At the back of an aluminium pump block, one removable part has to close the oil-filled room of the pump's eccentric and guide the rear end of its plunger in line with the pump bore. From a 29 mm spot face on the block, going forward, there is an M24 x 1 thread to 8 mm and then a 23 mm bore coaxial with the pump; a copper washer 24.3 x 28.9 x 2 mm lies on the spot face. The plunger's hardened tail is 7.9 mm across and 17 mm long, with a flat 0.75 mm deep along it to let oil past, a quarter turn from where it presses, and at its rearmost it starts from a 22 mm head 12.9 mm in front of the spot face, then moves 10.3 mm forward about once a second, pressing sideways with roughly 220 N (friction of a tenth of its 2.2 kN drive); the oil is at tank pressure, the part comes out for oil changes, and the yearly need is 300.

Closing the room and guiding the tail can be one part if its material is also a bearing. Brass is, against a hardened tail in oil, and it cuts freely, so I turn the plug from bar with no separate bush.

A thread alone centres poorly. In front of it a pilot of 22.96 mm fits the block's 23 mm bore and holds the guide in line with the pump. The plug ends 0.5 mm short of the plunger's head at its rearmost.

The 8 mm guide hole is reamed and 18 mm deep, so the tail's end stays 1.5 mm off the floor. That floor is 2.4 mm thick and must be cut flat, with a flat-bottomed 7.8 mm drill: the point of an ordinary one is 2.3 mm long and would all but come through the head. With the plunger fully forward about 5 mm of tail still bears in it, 7.1 mm wide beside its flat: 220 N / (7.1 x 5.2 mm) is about 6 MPa. The hole is blind, so no oil can leave the block along the tail, and the tail's flat lets the oil behind it in and out.

The head is a 30 mm hexagon, 6 mm thick. It covers the copper washer and takes a spanner when the oil is changed.

The part in OpenSCAD (millimetres):

```openscad
// Guide plug. Shuts the eccentric's room and bears the plunger's tail; its pilot holds it in line with the pump bore.
// z = 0 is the underside of its head, on the washer and so 2 mm behind the spot face; z points to the rear.

$fn = 96;
eps = 0.01;

RUN = 0.04;  // running or locating clearance, taken off the shaft
LOOSE = 0.5;  // between faces that must not touch
EDGE = 0.5;
EXTRA_FINE = 1;
REAM_SHORT = 0.5;
BASE_BACK = 57;
SHAFT_Y = 28;
SWING = 80;
THROW = 8;
HEAD_L = 20;
HEAD_ROOM = 23;
TAIL_D = 8;
TAIL_L = 17;
GUIDE_PLUG_THREAD = 24;
GUIDE_PLUG_STUD = 8.5;
GUIDE_PLUG_RELIEF = 2;
GUIDE_PLUG_AF = 30;
GUIDE_PLUG_HEAD = 6;
GUIDE_PLUG_WASHER = [24.3, 28.9, 2];
SPOT_DEPTH = 1;
PUMP_STROKE = 2 * THROW * sin(SWING / 2);
PLUNGER_Y = SHAFT_Y + PUMP_STROKE / 2;  // middle of the plunger's head at its rearmost
GUIDE_PLUG_Y = BASE_BACK - SPOT_DEPTH + GUIDE_PLUG_WASHER[2];
GUIDE_PLUG_L = GUIDE_PLUG_Y - PLUNGER_Y - HEAD_L / 2 - LOOSE;
GUIDE_PLUG_BORE = TAIL_L + 1;

// Turns an outline of (diameter, height) points about z.
module turned(points) {
    rotate_extrude()
        polygon([for (p = points) [p[0] / 2, p[1]]]);
}

// A male thread from its chamfered tip to its relief at the shoulder; a negative length points down.
function stud(d, pitch, shoulder, length) =
    let (root = d - 1.5 * pitch, step = sign(length) * pitch)
    [[root, shoulder + length], [d, shoulder + length - 0.75 * step],
     [d, shoulder + 2.75 * step], [root, shoulder + 2 * step], [root, shoulder]];

function step(d, start, end) = [[d, start], [d, end]];

function ream_drill(d) = d - (d <= 13 ? 0.2 : 0.5);

// A blind reamed bore; its last bit stays as drilled.
function reamed(d, start, end) =
    concat(step(d, start, end - REAM_SHORT), step(ream_drill(d), end - REAM_SHORT, end));

// A hole of that outline, (diameter, depth), open at its start.
module bore(points) {
    first = points[0];
    last = points[len(points) - 1];
    turned(concat([[0, first[1] - eps], [first[0], first[1] - eps]], points, [[0, last[1]]]));
}

// The waste around a hexagon.
module flats(af, z, height) {
    translate([0, 0, z - eps])
        linear_extrude(height + 2 * eps)
            difference() {
                circle(af);
                circle(af / 2 / cos(30), $fn = 6);
            }
}

// The turned outline under a hexagon, chamfered 30 degrees to the end faces.
function hex_blank(af, bottom, top) =
    let (over = 1.16 * af, face = af - 0.4, drop = (over - face) / 2 * tan(30))
    [[face, bottom], [over, bottom + drop], [over, top - drop], [face, top]];

pilot = HEAD_ROOM - RUN;
neck = -GUIDE_PLUG_STUD - GUIDE_PLUG_RELIEF;
thread = stud(GUIDE_PLUG_THREAD, EXTRA_FINE, 0, -GUIDE_PLUG_STUD);

difference() {
    turned(concat(
        [[0, -GUIDE_PLUG_L], [pilot - 2 * EDGE, -GUIDE_PLUG_L], [pilot, -GUIDE_PLUG_L + EDGE],
         [pilot, neck], [thread[0][0], neck]],
        thread,
        hex_blank(GUIDE_PLUG_AF, 0, GUIDE_PLUG_HEAD),
        [[0, GUIDE_PLUG_HEAD]]
    ));
    flats(GUIDE_PLUG_AF, 0, GUIDE_PLUG_HEAD);
    translate([0, 0, -GUIDE_PLUG_L])
        bore(concat([[TAIL_D + 2 * EDGE, 0]], reamed(TAIL_D, EDGE, GUIDE_PLUG_BORE)));
}
```
